Two legs join the pivots of a small robot's suspension arm to the steel block that carries its ball joint. Measure from the pivot axis and the arm's centre line. Each leg starts at a steel pivot eye, 28 mm in diameter and 30 mm long, whose middle is 28.6 mm off the centre line. It ends on the block's flat face at 100 mm, 12.5 mm off the centre line; that face is 50 mm wide and 25 mm high. The ball is at 170 mm. Each eye turns on one flanged bush in its outer end, whose middle is about 40 mm off the centre line. The flanges take thrust along the pivot axis outward only, so one eye takes all of it and the other slides. In the worst bump a leg is bent vertically by 16.5 N m at the block; when the wheel strikes a stone, 0.74 kN acts at the ball, parallel to the pivot axis. Mud and salt spray are normal. Yearly need: 1,600.

Both neighbours are steel and everything is welded, so the leg is plain S235 tube, 20 mm across with a 2 mm wall. It is sawn, notched, drilled and tumbled, and coated after welding.

The legs close in at 9.1°, and their lines meet about 178 mm from the pivot, close to the ball. The blow from a stone still bends them, because only one eye takes its thrust. The bushes, 80 mm apart, push and pull along the arm with 0.74 kN × 170 / 80 = 1.57 kN each. The sliding eye's leg meets the block 27.5 mm nearer the centre line than its bush, so it is bent there by 1.57 kN × 27.5 mm = 43 N m, or 93 MPa. With 14 MPa of pull over 113 mm² that makes 107 MPa, under half of S235's 235 MPa. Parallel legs from the same eyes would be bent by up to 0.74 kN × 100 mm − 1.57 kN × 11.4 mm = 56 N m. The vertical 16.5 N m gives 36 MPa on the tube's 464 mm³.

One end has a 28 mm round notch that fits the eye all round, so the weld has no gap to fill. The other is cut 9.1° off square to lie flat on the block. There, a 20 mm tube on a face 25 mm high leaves 2.5 mm above and below for the weld.

Without a vent, a leg welded all round at both ends is sealed, and the hot air inside blows through the last of the weld and leaves pinholes for salt water. So it has a 3 mm hole through one wall, halfway from the pivot axis to the block, where a stone's blow bends it least: in the top of one leg and, as the same part is turned over for the other side, in the underside of the other. The worst bump bends the leg half as much there as at the block, 18 MPa, and three times that at the hole's edge is only 54 MPa. The hole is closed with sealant after coating.

The model, in build123d:

```python
"""Wishbone leg. The origin is the middle of the pivot eye, on the pivot axis; z runs along the tube to the block, and x points away from the arm's centre line."""

import math
from collections import namedtuple
from build123d import *

Drilling = namedtuple("Drilling", "at along d depth kind sink", defaults=("plain", 0))
PITCH = {3: 0.5, 4: 0.7, 5: 0.8, 6: 1, 6.35: 1.27, 8: 1.25, 10: 1.5, 12: 1.75, 16: 1.5, 20: 1.5, 22: 1.5, 24: 1, 30: 1.5, 32: 1.5, 36: 1.5}
TUBE_WALL = 2
BAY = 50
EYE_D = 28
EYE_L = 30
BUSH_ROOM = 6.4
ARM_BLOCK = (100, 138)
LEG_Y = (BAY - BUSH_ROOM - EYE_L / 2, 12.5)
LEG_D = 20
NOTCH_TIP = 7


def outline(corners, r=0):
    """A flat face through corners (x, y) or (x, y, radius)."""
    turn = sum(a[0] * b[1] - b[0] * a[1] for a, b in zip(corners, [*corners[1:], corners[0]]))
    face = Face(Wire.make_polygon([c[:2] for c in (corners if turn > 0 else corners[::-1])]))
    for c in corners:
        if radius := c[2] if len(c) > 2 else r:
            face = face.fillet_2d(radius, [face.vertices().sort_by_distance((c[0], c[1], 0))[0]])
    return face


def prism(face, plane, start, end, mode=Mode.ADD):
    extrude(plane.offset(start) * face, amount=end - start, dir=plane.z_dir, mode=mode)


def core_drill(h):
    """Diameter and depth of the drill that starts a hole."""
    if "tap" in h.kind:
        return round(h.d - PITCH[h.d] + 0.01, 1), h.depth + 2 * PITCH[h.d]
    return (h.d - 0.3, h.depth) if h.kind == "ream" else (h.d, h.depth)


def drilled(holes):
    cuts = []
    for h in holes:
        mouth, (core, deep) = Plane(Vector(h.at), z_dir=Vector(h.along)), core_drill(h)
        side = [(h.sink / 2, 0), (h.d / 2, (h.sink - h.d) / 2)] if h.sink else [(h.d / 2, 0)]
        floor = [(core / 2, h.depth), (core / 2, deep), (0, deep + 0.3 * core)] if h.kind == "tap" else [(0, h.depth + 0.3 * h.d * (h.kind == "blind"))]
        cuts.append(mouth.location * Solid.revolve(Plane.XZ * outline([(0, 0), *side, (h.d / 2, h.depth), *floor]), 360, Axis.Z))
    add(cuts, mode=Mode.SUBTRACT)


def disc(d, x=0, y=0):
    return Face(Wire.make_circle(d / 2, Plane((x, y, 0))))


LEG_ANGLE, LEG_L = math.degrees(math.atan2(LEG_Y[0] - LEG_Y[1], ARM_BLOCK[0])), math.hypot(LEG_Y[0] - LEG_Y[1], ARM_BLOCK[0])
LEG_WAY = Vector(math.cos(math.radians(LEG_ANGLE)), 0, -math.sin(math.radians(LEG_ANGLE)))
LEG_NOTCH = [Drilling(tuple(LEG_WAY * -20), tuple(LEG_WAY), EYE_D, 40)]
LEG_VENT = [Drilling((0, LEG_D, LEG_L / 2), (0, -1, 0), 3, LEG_D)]  # through one wall, for the hot air of welding; closed with sealant after coating

with BuildPart() as piece:
    prism(disc(LEG_D) - disc(LEG_D - 2 * TUBE_WALL), Plane.XY, NOTCH_TIP, LEG_L + 10)
    split(bisect_by=Plane((0, 0, LEG_L), z_dir=(-LEG_WAY.Z, 0, LEG_WAY.X)), keep=Keep.BOTTOM)
    drilled(LEG_NOTCH + LEG_VENT)

result = piece.part
```
